Inside each of two 12 m box girders, a cross plate is wanted at nine stations 1,200 mm apart, to stop the thin box from going out of square under a passing carriage. The yearly need is 18.

From the centre of the hollow, the 6 mm webs lie 44 mm to each side and the flanges 185.25 mm above and below. Long weld seams may run along the inside corners. Lengthwise stiffeners end 40 mm from each station. Two carriage blocks, 460 mm apart, run on each girder; each adds only about 1.1 kN, at most 18 mm off the girder's centreline. The plate goes in when only one web and the bottom flange are joined. Once the top flange and the other web have closed the box, it can never be reached again. Air must be able to pass along the girder.

To hold the box square, the plate fills the hollow: 88 × 370.5 mm. It is welded only to the web and bottom flange already in place: with that corner held square, the box can't lean. Against the parts that close the box, it works by its fit.

The load is small. Both blocks together, 2.2 kN at 18 mm, make a twist of 40 N m, so 6 mm S355 to match the webs is ample. All 18 are laser-cut.

Each corner is cut off by 12 mm. A square corner would ride on the long seam and hold the plate away from the web. The gaps also let air pass from bay to bay. Two 44 mm holes lie on the centreline, 92.6 mm above and below the middle.

Since no brush or spray gun can reach it later, the plate is cut from stock bought with a weldable shop primer.

The part in CadQuery (millimetres):

```python
"""Light diaphragm."""

import cadquery as cq

GROUND = 0.5

# Light girder
depth = 400
girder_width = 100
web = 6
flange = 15
diaphragm = 6

# Width and height of the girder's hollow
width = girder_width - 2 * web
height = depth - 2 * flange + GROUND

result = (
    cq.Workplane("XY")
    .box(width, height, diaphragm, centered=(True, True, False))
    .edges("|Z")
    .chamfer(12)  # clear of the long seams
    .cut(
        cq.Workplane("XY")
        .pushPoints([(0, -height / 4), (0, height / 4)])
        .circle(width / 4)
        .extrude(diaphragm)
    )
)
```
